The quadcopter's camera sits in a ball under the nose. Design the fork that carries and pans it, 20 a year. Datum: ball centre, x along the tilt axis, y aft, z up, mm.

- Ball: radius 45, cut flat at x ±26.
- Pan motor above: face at z 58, four M2.5 on a 19 circle, 7 bore for leads.
- Tilt motor: fixed face at x -27, same holes, three phase leads 9.5 off the axis, driver board 26 across behind it.
- Other side: a pivot with a 16 body and 29 flange, seated at x 32.5, two tapping screws 22 apart. Its 16 mm bearing goes in with it from outside.
- A 3 mm tilt stop pin, 20 below the axis, same side.
- Pan stop post, 5.5 thick, 31 behind the pan axis, lower end at z 62; pan must reach 170 each way.
- The hull's opening is 80 across.

Domed covers, screwed 20 either side of the tilt axis, complete the sphere. Leads stay inside. Load: 5 N, and 0.2 N m in pan.

Hidden leads, a hollow neck and two motor faces make this a printed part; nylon powder needs no supports inside the ducts, and 5 N is light.

A hollow neck 76 mm across fills the hull's opening to 2 mm all round and keeps most of the spray out. Its 3 mm roof bolts to the pan motor. Two flat arms, 3 mm thick with inner faces at x ±27, stand 1 mm off the ball. Between them the neck is a 72 mm bore up to the roof, 10 mm over the ball; only its lower rim follows the sphere, 1 mm away. Edges that would run out thin end in a 0.8 mm land.

An 8 mm wide duct leads from the neck behind each arm. One arm has the tilt motor's holes. The other has a 29 mm boss, 2.5 mm high, with a 16.5 mm hole, so that the bearing passes through on its pivot.

A lug on the roof, 3 mm thick at its top and 7.5 mm high, overlaps the stop post by 3.5 mm and meets it at about 172 degrees.

The model, in build123d:

```python
"""Yoke. A hollow neck that closes the hull's opening, and two flat arms with a cable duct behind each."""

import math
from build123d import *

UP = (Align.CENTER, Align.CENTER, Align.MIN)
DOWN = (Align.CENTER, Align.CENTER, Align.MAX)
SIDES = (-1, 1)
BOND = 0.1
PRINT_PLAY = 0.25
M25_CLEAR = 2.9
TAPPING_PILOT = 1.75
BALL_R = 45
BALL_WALL = 2
ARM_IN = 27
ARM_OUT = 30
NECK_R = 38
NECK_Z = (24, 58)
ROOF_T = 3
GIMBAL_BORE = 7
GIMBAL_PCD = 19
TILT_BEARING = (8, 16, 5)
PIVOT_FLANGE = (29, 1.5)
PIVOT_SCREW_Y = 11
PIVOT_REGISTER = TILT_BEARING[1]  # the pivot goes through the yoke's arm with its bearing on
ARM_BOSS, PHASE_HOLE, PIVOT_CHAMFER = 2.5, 5, 0.4
BALL_GAP, YOKE_LAND = 1, 0.8  # the yoke's edges round the ball end in a land
CHEEK_SCREW_Y = 20
PAN_STOP_R = 31
TILT_STOP_R = 20
TILT_PIN = (3, 8)


def mirrored(half):
    """A whole outline from its +x half."""
    return [*half, *((-x, y) for x, y in reversed(half))]


def on_circle(diameter, angles=(45, 135, 225, 315)):
    return [(diameter / 2 * math.cos(math.radians(a)), diameter / 2 * math.sin(math.radians(a))) for a in angles]


ALONG_X = Rot(0, 90, 0)  # turns z onto +x
CHEEK_R, ARM_R = (math.sqrt(BALL_R ** 2 - x ** 2) for x in (ARM_OUT, ARM_IN + YOKE_LAND))
NECK_LIP_Z = math.sqrt((BALL_R + BALL_GAP) ** 2 - (NECK_R - YOKE_LAND) ** 2)

with BuildPart() as yoke:
    Sphere(BALL_R, rotation=(0, 90, 0))
    Cylinder(ARM_R, 2 * ARM_OUT, rotation=(0, 90, 0), mode=Mode.INTERSECT)
    with Locations((0, 0, NECK_Z[0])):
        Cylinder(NECK_R, NECK_Z[1] - NECK_Z[0], align=UP)
    with BuildPart(mode=Mode.SUBTRACT):
        Sphere(BALL_R + BALL_GAP, rotation=(0, 90, 0))
        Cylinder(BALL_R, NECK_LIP_Z, align=UP)
        Cylinder(NECK_R - BALL_WALL, NECK_Z[1] - ROOF_T, align=UP)
        Box(2 * ARM_IN, 4 * BALL_R, 4 * BALL_R, mode=Mode.INTERSECT)
    with Locations(ALONG_X, Rot(0, -90, 0)):
        with Locations((0, 0, ARM_OUT)):
            Cylinder(CHEEK_R + 0.3, BALL_R, align=UP, mode=Mode.SUBTRACT)
            with Locations(*[(0, side * CHEEK_SCREW_Y) for side in SIDES]):
                Cylinder(3.4, ARM_BOSS, align=UP)
                Cylinder(TAPPING_PILOT / 2, 4 * ARM_BOSS, mode=Mode.SUBTRACT)
    for side in SIDES:
        with BuildSketch(Plane.XZ):
            duct = [(ARM_OUT, NECK_Z[0]), (34, NECK_Z[0]), (34, NECK_Z[1] - ROOF_T), (ARM_IN - 1, NECK_Z[1] - ROOF_T), (ARM_IN - 1, 43), (ARM_OUT, 43)]
            Polygon(*[(side * x, z) for x, z in duct[::side]], align=None)
        extrude(amount=4, both=True, mode=Mode.SUBTRACT)
    with Locations((0, 0, NECK_Z[1])):
        Cylinder(GIMBAL_BORE / 2 + 1, ROOF_T, align=DOWN, mode=Mode.SUBTRACT)
        with Locations(*on_circle(GIMBAL_PCD)):
            Cylinder(M25_CLEAR / 2, ROOF_T, align=DOWN, mode=Mode.SUBTRACT)
    with Locations(Rot(0, -90, 0) * Pos(0, 0, ARM_OUT)):
        Cylinder(GIMBAL_BORE / 2, ARM_OUT - ARM_IN, align=DOWN, mode=Mode.SUBTRACT)
        with Locations(*on_circle(GIMBAL_PCD)):
            Cylinder(M25_CLEAR / 2, ARM_OUT - ARM_IN, align=DOWN, mode=Mode.SUBTRACT)
        with Locations((0, GIMBAL_PCD / 2)):
            Cylinder(PHASE_HOLE / 2, ARM_OUT - ARM_IN, align=DOWN, mode=Mode.SUBTRACT)
    with Locations(ALONG_X * Pos(0, 0, ARM_OUT)):
        Cylinder(PIVOT_FLANGE[0] / 2, ARM_BOSS, align=UP)
        with Locations((0, 0, ARM_BOSS)):
            CounterSinkHole(PIVOT_REGISTER / 2 + PRINT_PLAY, PIVOT_REGISTER / 2 + PRINT_PLAY + PIVOT_CHAMFER, 4 * ARM_BOSS, counter_sink_angle=90)
        with Locations(*[(0, side * PIVOT_SCREW_Y) for side in SIDES]):
            Cylinder(TAPPING_PILOT / 2, 4 * ARM_BOSS, mode=Mode.SUBTRACT)
        with Locations((TILT_STOP_R, 0)):
            Cylinder(3.4, ARM_BOSS, align=UP)
            Cylinder(TILT_PIN[0] / 2 + BOND, 4 * ARM_BOSS, mode=Mode.SUBTRACT)
    with BuildSketch(Plane.XZ.offset(PAN_STOP_R)), Locations((0, NECK_Z[1])):
        Polygon(*mirrored([(4, 0), (1.5, 3.5), (1.5, 7.5)]), align=None)  # meets the pan stop
    extrude(amount=5, both=True)

result = yoke.part
```
